This part makes a 60 x 60 x 38 mm fan into a module that a technician pulls from the back of a running shelf. Datum: fan centre plane, chassis rear face, chassis underside; mm.

- Fan: axis 42.8 up, bore 57.6, mounting holes 50 apart for rubber mounts needing 4.3. It blows rearward; keep fingers out.
- Rear frame: opening 66.4 wide, 10.2 to 73.5 up; M3 nuts 39 either side, 51 up. Captive screws need 5.5 holes.
- Guide channel inside: 66.2 wide, floor 10.9 up, walls to 20 up.
- Plug: snaps into a 6.6 square hole in 1.2 sheet, rear face 50 in, axis 22 right and 17.5 up.
- A backflow flap hangs outside from a 0.8 wire, axis 5.2 out and 74.4 up. Its frame is 62.6 wide and its ends are turned down 34.5 from centre.

Keep within 48 either side and 82 up. 4,000 a year.

A face plate with folded arms does all of this in one piece of 1.21 mm galvanised steel, punched and bent, then tumbled because hands hold its edges.

The grille is a 10 x 10 field of 4.75 mm squares at 6 mm pitch. Away from the corners it is 63% open, with 1.25 mm webs. Four squares are left out at each corner, where the fan's mounts go. Ears 90 mm across overlap the frame's opening, stop the module and carry the two captive screws.

Two arms, 64.8 mm over their outsides, run in the channel with 0.7 mm a side. The left one ends in a nose turned in by 3 mm to find the channel. The right one is longer and folds across at 50 mm to hold the plug.

At the top, two lugs point outward with 1.3 mm holes for the flap's wire. They stand between the wire's frame and its turned-down ends, so the flap can't wander sideways.

CAD program (FreeCAD, mm):

```python
"""Fan carrier."""

import FreeCAD as App
import Part
from FreeCAD import Vector

SIDES = (-1, 1)
T, R = 1.21, 1  # 18 gauge, inside bend radius
H = T / 2
RELIEF, RELIEF_PAST = 1.3, 0.8
FERRULE_D = 5.5
FAN_Z = 42.8
FAN_L = 38
FAN_PITCH = 50
FAN_HOLE = 4.3
GRILLE_PITCH, GRILLE_HOLE = 6, 4.75
THUMB_X = 39
THUMB_Z = 51
CARRIER_Z, CARRIER_TOP, CARRIER_ARM, ARM_TOP, CARRIER_LUG = 11, 78.3, 32.4, 22.8, 33.2
PLUG_X = 22
PLUG_Z = 17.5
PLUG_Y = 50
PLUG_CUT = 6.6
FLAP_Y = -5.2
FLAP_Z = 74.4
FLAP_HOLE = 1.3

THUMB_PLACES = [(s * THUMB_X, THUMB_Z) for s in SIDES]
FAN_RIVETS = [(a * FAN_PITCH / 2, FAN_Z + b * FAN_PITCH / 2) for a in SIDES for b in SIDES]


def mirrored(half):
    return half + [(-x, z) for x, z in reversed(half)]


def prism(points, direction):
    return Part.Face(Part.makePolygon(points + points[:1])).extrude(direction)


def bent(points, start, end):
    """Sheet folded along a line in its middle plane."""
    points = [Vector(x, y, start) for x, y in points]
    runs = [(b - a).normalize() for a, b in zip(points, points[1:])]
    sides = [Vector(-d.y, d.x, 0) for d in runs]
    mitres = [(m + n) * (H / (1 + m.dot(n))) for m, n in zip(sides[:1] + sides, sides + sides[-1:])]
    left = [p + m for p, m in zip(points, mitres)]
    right = [p - m for p, m in zip(points, mitres)]
    sheet = prism(left + right[::-1], Vector(0, 0, end - start))
    for i in range(1, len(points) - 1):
        turns_left = runs[i - 1].cross(runs[i]).z > 0
        inside, outside = (left[i], right[i]) if turns_left else (right[i], left[i])
        for corner, radius in ((inside, R), (outside, R + T)):
            place = Vector(corner.x, corner.y, (start + end) / 2)
            edge = min(sheet.Edges, key=lambda e: e.CenterOfMass.distanceToPoint(place))
            sheet = sheet.makeFillet(radius, [edge])
    return sheet


def flange(corner, parent, path, start, end):
    """A flange; the sheet that it leaves lies toward parent (-1 or 1 along x) from the corner."""
    x, y = corner
    return bent([(x + parent * (reach + 1), y), corner, *path], start, end)


def holes(places, diameter):
    return [
        Part.makeCylinder(diameter / 2, 2 * (T + 1), Vector(x, -T - 1, z), Vector(0, 1, 0))
        for x, z in places
    ]


ear, arm, lug = THUMB_X + 6, CARRIER_ARM - H, CARRIER_LUG - H
reach = H + R + RELIEF_PAST  # from a flange's middle plane to the end of its relief
half = [
    (arm - reach, CARRIER_Z),
    (arm - reach, ARM_TOP + RELIEF),
    (35.7, ARM_TOP + RELIEF),
    (35.7, THUMB_Z - 6),
    (ear, THUMB_Z - 6),
    (ear, THUMB_Z + 6),
    (35.7, THUMB_Z + 6),
    (35.7, 66),
    (CARRIER_LUG, 70 - RELIEF),
    (lug - reach, 70 - RELIEF),
    (lug - reach, CARRIER_TOP),
]
cells = [
    ((i - 4.5) * GRILLE_PITCH, FAN_Z + (j - 4.5) * GRILLE_PITCH)
    for i in range(10)
    for j in range(10)
    if 1 < i < 8 or 1 < j < 8
]

carrier = prism([Vector(x, 0, z) for x, z in mirrored(half)], Vector(0, -T, 0))
ear_corners = [
    e
    for e in carrier.Edges
    if abs(abs(e.CenterOfMass.x) - ear) < 1e-6 and abs(e.Length - T) < 1e-6
]
carrier = carrier.makeFillet(2, ear_corners)

flanges = [
    flange((-arm, -H), 1, [(-arm, FAN_L + 2), (3 - arm, FAN_L + 9)], CARRIER_Z, ARM_TOP)
]  # its nose is turned in, as a lead-in
flanges.append(
    flange((arm, -H), -1, [(arm, PLUG_Y + H), (PLUG_X - 8, PLUG_Y + H)], CARRIER_Z, ARM_TOP)
)
for s in SIDES:
    flanges.append(flange((s * lug, -H), -s, [(s * lug, FLAP_Y - 2.6)], 70, CARRIER_TOP))
carrier = carrier.multiFuse(flanges).removeSplitter()

flap_holes = Part.makeCylinder(
    FLAP_HOLE / 2, 2 * ear, Vector(-ear, FLAP_Y, FLAP_Z), Vector(1, 0, 0)
)
grille = [
    Part.makeBox(
        GRILLE_HOLE, T, GRILLE_HOLE, Vector(x - GRILLE_HOLE / 2, -T, z - GRILLE_HOLE / 2)
    )
    for x, z in cells
]
plug = Part.makeBox(
    PLUG_CUT, T, PLUG_CUT, Vector(PLUG_X - PLUG_CUT / 2, PLUG_Y, PLUG_Z - PLUG_CUT / 2)
)
rivets = holes(FAN_RIVETS, FAN_HOLE)
thumbs = holes(THUMB_PLACES, FERRULE_D)

result = carrier.cut([flap_holes, *grille, plug, *rivets, *thumbs])
Part.show(result)
```
